Last stage of a robot's tool rotation: a flanged 20-tooth pinion drives this pulley 3 to 1, through an HTD 3M belt 6 mm wide.

It sits on a spline nut's flange, 46 mm in diameter and 7 thick. Take the flange's top face as datum. There are four M3 threads in it, 19 mm from the axis. The belt's middle runs 4.5 mm above the datum. A thin flag disc for the home sensor must sit 23 mm above it, held by the same four M3 × 30 screws. A 16 mm shaft slides and turns through the middle.

Room: from 29 mm up, another pulley's belt comes to 27 mm from the axis. From 17 mm up, the fork of the fixed home sensor comes to 23 mm from the axis. Below, a fixed housing begins 9 mm under the datum.

Peak torque is 1.7 N m at 150 rpm. The endless belt is slipped on sideways after the pulley is fixed. Quantity: 300 a year.

Three to one from 20 teeth makes 60, which is 56.5 mm over the tips. Peak torque pulls the belt with 1.7 / 0.0286 = 59 N, light work for 6061-T6.

The blank is turned from bar in one piece with its hub. A rim 2 mm deep, bored to 46.04, drops over the nut's flange and centres the pulley, so the screws needn't. The toothed face is 9 mm wide about the belt's middle, with 1.5 mm to spare on each side. It has no flanges: the pinion guides the belt, which can then slip on.

The hub, 44 mm in diameter, rises to 23 mm above the datum and carries the flag disc. It passes the sensor's fork with 1 mm to spare, so it can't grow. The M3 × 30 screws pass through the whole hub. The 20 mm bore clears the shaft by 2 mm all round.

The teeth are milled after turning. Rim and hub are both smaller than the tooth roots, at 54 mm, so the cutter runs out freely.

CAD program (build123d, mm):

```python
"""Spline pulley. z counts up from the rim's lower edge, 2 mm under the datum (the flange's top face)."""

import math
from typing import NamedTuple
from build123d import *

UP = (0, 0, 1)
PITCH = {2.5: 0.45, 3: 0.5, 4: 0.7, 5: 0.8, 6: 1.0}
CLEAR = {2.5: 2.9, 3: 3.4, 4: 4.5, 5: 5.5, 6: 6.6}
DRILL_ANGLE, LEAD_IN = 140, 0.5
THREAD_RUN_OUT, REAM_STOCK, REAM_RUN_OUT = 3, 0.16, 1  # pitches; mm on the diameter; mm
DOWEL_SLOT = 2
SPLINE_FLANGE_D = 46
SPLINE_CIRCLE = 19
BELT_PITCH = 3
BELT_CORD = 0.38
TOOTH_GAP = 2
TOOTH_DEEP = 1.25
SPLINE_TEETH = 60
PULLEY_RIM, PULLEY_FACE, PULLEY_HUB, PULLEY_BORE = (50, 2), 9, (44, 25), 20


def pitch_r(teeth):
    return teeth * BELT_PITCH / (2 * math.pi)


def tip_r(teeth):
    return round(pitch_r(teeth) - BELT_CORD, 2)


def polar(r, angle):
    return r * math.cos(math.radians(angle)), r * math.sin(math.radians(angle))


def outline(points):
    """A face through (a, b) corners; (a, b, r) rounds that corner."""
    with BuildSketch() as sketch:
        Polygon(*[p[:2] for p in points], align=None)
        for a, b, r in [p for p in points if len(p) == 3]:
            fillet(sketch.vertices().sort_by_distance((a, b, 0))[0], r)
    return sketch.sketch


def slot(run, width):
    with BuildSketch() as sketch:
        SlotCenterToCenter(run, width)
    return sketch.sketch


def turned(profile, mode=Mode.ADD):
    revolve(Plane.XZ * outline(profile), Axis.Z, mode=mode)


class Holes(NamedTuple):
    """Like holes of one piece. kind: drilled, flat (bottomed), tapped, reamed, milled, bored or slot."""
    name: str
    kind: str
    d: float
    depth: float
    at: list  # their mouths
    way: tuple  # into the piece
    through: bool = False
    seat: tuple = ()  # a counterbore: diameter, depth
    sink: float = 0  # a countersink's diameter
    along: tuple = ()  # the way that a slot runs

    @property
    def core(self):
        """Diameter and full depth of the drilled hole."""
        if self.kind == "tapped":
            return self.d - PITCH[self.d], self.depth + THREAD_RUN_OUT * PITCH[self.d]
        if self.kind == "reamed":
            return round(20 * (self.d - REAM_STOCK)) / 20, self.depth + REAM_RUN_OUT
        return self.d, self.depth

    @property
    def mouth(self):
        """The diameter of its countersink or lead-in."""
        return self.sink or (self.d + 2 * LEAD_IN if self.kind in ("reamed", "bored") else 0)


def clearance(name, m, depth, at, way, **head):
    return Holes(name, "drilled", CLEAR[m], depth, at, way, True, **head)


def point_height(d):
    return d / 2 / math.tan(math.radians(DRILL_ANGLE / 2))


def hole_shape(holes):
    r, (core, deep) = holes.d / 2, holes.core
    if holes.seat:
        profile = [(holes.seat[0] / 2, 0), (holes.seat[0] / 2, holes.seat[1]), (r, holes.seat[1])]
    else:
        profile = [(holes.mouth / 2, 0), (r, holes.mouth / 2 - r)] if holes.mouth else [(r, 0)]
    profile.append((r, holes.depth))
    if holes.through or holes.kind in ("flat", "milled", "bored"):
        profile.append((0, holes.depth))
    else:
        profile += [(core / 2, holes.depth), (core / 2, deep)] * (core < holes.d) + [(0, deep + point_height(core))]
    with BuildPart() as shape:
        turned([(0, 0)] + [(a, -b) for a, b in profile])
    return shape.part


def facing(point, way):
    """Where a screw stands that goes in at this point, this way."""
    return Plane(origin=point, z_dir=-Vector(way)).location


def drill(*groups):
    for holes in groups:
        if holes.kind == "slot":
            extrude(Plane(holes.at[0], holes.along, holes.way) * slot(DOWEL_SLOT, holes.d), holes.depth, dir=holes.way, mode=Mode.SUBTRACT)
            continue
        shape = hole_shape(holes)
        with Locations(*[facing(point, holes.way) for point in holes.at]):
            add(shape, mode=Mode.SUBTRACT)


def tooth_gaps(teeth):
    with BuildSketch() as gaps:
        with PolarLocations(tip_r(teeth) - TOOTH_DEEP + TOOTH_GAP, teeth):
            SlotOverall(2 * TOOTH_GAP, TOOTH_GAP)
    return gaps.sketch


PULLEY_SPOTS = [polar(SPLINE_CIRCLE, 45 + 90 * k) for k in range(4)]
PULLEY_HOLES = clearance("flange screws", 3, PULLEY_HUB[1] - PULLEY_RIM[1], [(x, y, PULLEY_RIM[1]) for x, y in PULLEY_SPOTS], UP)
PULLEY_SHOULDER = PULLEY_RIM[1] + PULLEY_FACE
PULLEY_OUTSIDE = [(PULLEY_RIM[0] / 2, 0), (PULLEY_RIM[0] / 2, PULLEY_RIM[1]), (tip_r(SPLINE_TEETH), PULLEY_RIM[1]), (tip_r(SPLINE_TEETH), PULLEY_SHOULDER),
                  (PULLEY_HUB[0] / 2, PULLEY_SHOULDER), (PULLEY_HUB[0] / 2, PULLEY_HUB[1])]
PULLEY_INSIDE = [(PULLEY_BORE / 2, PULLEY_HUB[1]), (PULLEY_BORE / 2, PULLEY_RIM[1]), (SPLINE_FLANGE_D / 2 + 0.02, PULLEY_RIM[1]), (SPLINE_FLANGE_D / 2 + 0.02, LEAD_IN), (SPLINE_FLANGE_D / 2 + LEAD_IN, 0)]

with BuildPart() as pulley:
    turned(PULLEY_OUTSIDE + PULLEY_INSIDE)
    extrude(tooth_gaps(SPLINE_TEETH), PULLEY_SHOULDER, mode=Mode.SUBTRACT)
    drill(PULLEY_HOLES)

result = pulley.part
```
